- Guard over the air outlets of a 125 kW alternator. A fan of 370 mm turns inside at 1,800 rpm and blows the cooling air out. The air carries off about 10 kW of heat.
- It sits on a cast cylinder of 406 mm. Lengths count from the engine's housing face, angles from the horizontal through the shaft.
- The cylinder is free from 15 to 132 mm. Two windows lie side by side, from 30 to 120 mm, at 4 to 40 degrees above and below the horizontal.
- M5 threads wait at 48 degrees above and below, at 45 and 105 mm.
- People service the running set: a 12 mm finger must not get in.
- The coupling's bolts are reached through these windows, so the guard has to come off.
- Each set has such windows on both sides: 2,000 a year.

The guard has to stop a 12 mm finger and still let the alternator's hot air out. Its slots are 8 mm wide and 39 mm long, in two rows of 23. Forty of them lie fully over the windows and give 40 × 8 × 39 = 12,500 mm² of free area. The strips between them are about 4.4 mm wide.

One sheet covers both windows. It spans 104 degrees and runs from 25 to 124 mm, so it laps the openings on all sides and leaves metal for the screws beyond them. Four M5 screws hold it. With these out, the coupling's bolts are free.

It is DC01 of 1 mm, laser cut flat with all slots and holes, then rolled to the cylinder's radius of 203 mm. Thin sheet follows this curve easily, and the screws draw it down onto the casting. Powder coating covers the many cut edges.

The part in build123d (millimetres):

```python
"""Outlet screen."""

import math
from dataclasses import dataclass
from build123d import *

SHAFT_Z, COUPLING_Y = 500, 1340
ADAPTOR_OD = 406
SCREEN_T = 1
OUTLET_SCREEN_Z = (25, 124)
OUTLET_SCREEN_ARC = 104
X, Y, Z = Vector(1, 0, 0), Vector(0, 1, 0), Vector(0, 0, 1)
WAY = {"x": X, "y": Y, "z": Z}
CUT = Mode.SUBTRACT


def sin(degrees):
    return math.sin(math.radians(degrees))


def cos(degrees):
    return math.cos(math.radians(degrees))


def row_of(count, pitch, middle=0):
    return [middle + pitch * (k - (count - 1) / 2) for k in range(count)]


def spot(at, *point):
    """A point of the frame at, in the product's frame."""
    return (at * Pos(*point)).position


def heading(at, way):
    return spot(at, *way) - at.position


def facing(point, way):
    return Plane(origin=point, z_dir=way).location


def outline(points):
    """Sketch of a closed outline; a third number rounds that corner."""
    with BuildSketch() as sketch:
        Polygon(*[p[:2] for p in points], align=None)
        for p in points:
            if len(p) > 2 and p[2]:
                fillet(sketch.vertices().sort_by_distance((*p[:2], 0))[0], p[2])
    return sketch.sketch


def oblong(u0, u1, v0, v1, r=0):
    return [(u0, v0, r), (u1, v0, r), (u1, v1, r), (u0, v1, r)]


def prism(axis, start, end, section, mode=Mode.ADD, at=(Location(),)):
    """Extrudes a section, or a pattern of it, along an axis. Its coordinates are y, z for x; x, z for y; x, y for z."""
    plane = {"x": Plane.YZ.offset(start), "y": Plane.XZ.offset(-start), "z": Plane.XY.offset(start)}[axis]
    sketch = outline(section) if isinstance(section, list) else section
    places = [place if isinstance(place, Location) else Pos(*place) for place in at]
    extrude([plane.location * place * face for place in places for face in sketch.faces()], amount=end - start, dir=WAY[axis], mode=mode)


def disc(d, bore=0):
    with BuildSketch() as sketch:
        Circle(d / 2)
        if bore:
            Circle(bore / 2, mode=CUT)
    return sketch.sketch


def boss(axis, start, end, d, at=((0, 0),), bore=0):
    prism(axis, start, end, disc(d, bore), at=at)


def turned(profile, origin=(0, 0, 0), way=Z, mode=Mode.ADD):
    """Revolves a profile of (radius, length) about an axis."""
    revolve(facing(origin, way) * (Plane.XZ * outline(profile)), Axis(origin, way), mode=mode)


ENGINE_AT = Pos(0, COUPLING_Y, SHAFT_Z)
ALTERNATOR_AT = ENGINE_AT * Rot(90, 0, 0)  # Z along the shaft, away from the engine; Y up
CLEARANCE = {3: 3.4, 4: 4.5, 5: 5.5, 6: 6.6, 8: 9, 10: 11, 12: 13.5}
RIVET_PLAY = 0.3  # as cut; the powder coat takes half of it
CLINCH = {4: (5.4, 7.9, 2), 5: (6.4, 8.7, 2), 6: (8.7, 11, 4)}  # shank, body, height


@dataclass
class Fix:
    """A pattern of like screws or rivets, given in the frame at: the points under their heads, the way the heads face,
    the thickness that they clamp, and the depth of the thread, or of the sheet that carries their clinch nuts."""
    screw: str
    at: Location
    points: list
    way: Vector
    grip: float
    into: float = 0
    nut: str = ""

    def __post_init__(self):
        self.d, self.length = map(int, self.screw.split()[-1].lstrip("M").split("x"))
        self.places = [self.at * facing(p, self.way) for p in self.points]
        self.out = heading(self.at, self.way)


def drill(at, *fixes):
    """The holes of these fastenings, in a piece that stands at at."""
    bores = []
    for fix in fixes:
        steps = [(fix.d + RIVET_PLAY if "Rivet" in fix.screw else CLEARANCE[fix.d], 0, fix.grip)]
        if fix.into:
            steps.append((CLINCH[fix.d][0] if fix.nut == "Clinch nut" else fix.d, fix.grip, fix.grip + fix.into))
        with BuildPart() as bore:
            turned([(0, 0), *[(d / 2, -z) for d, *span in steps for z in span], (0, -fix.grip - fix.into)])
        bores += [at.inverse() * place * bore.solid() for place in fix.places]
    add(bores, mode=CUT)


OUTLET_SCREWS = [Fix("Pan screw M5x8", ALTERNATOR_AT * Rot(0, 0, a + turn), [(ADAPTOR_OD / 2 + SCREEN_T, 0, z) for z in (45, 105)], X, 1.5, 11) for turn in (0, 180) for a in (-48, 48)]


def sector(start, arc):
    """A wedge from the shaft out past the adaptor."""
    return [(0, 0), *[(ADAPTOR_OD * cos(a), ADAPTOR_OD * sin(a)) for a in (start, start + arc)]]


with BuildPart() as p:
    boss("z", *OUTLET_SCREEN_Z, ADAPTOR_OD + 2 * SCREEN_T, bore=ADAPTOR_OD)
    prism("z", *OUTLET_SCREEN_Z, sector(-OUTLET_SCREEN_ARC / 2, OUTLET_SCREEN_ARC), Mode.INTERSECT)
    for z in (33, 77):
        prism("z", z, z + 39, oblong(195, 210, -4, 4), CUT, [Rot(0, 0, a) for a in row_of(23, 3.5)])
    drill(ALTERNATOR_AT, *OUTLET_SCREWS[:2])

result = p.part
```
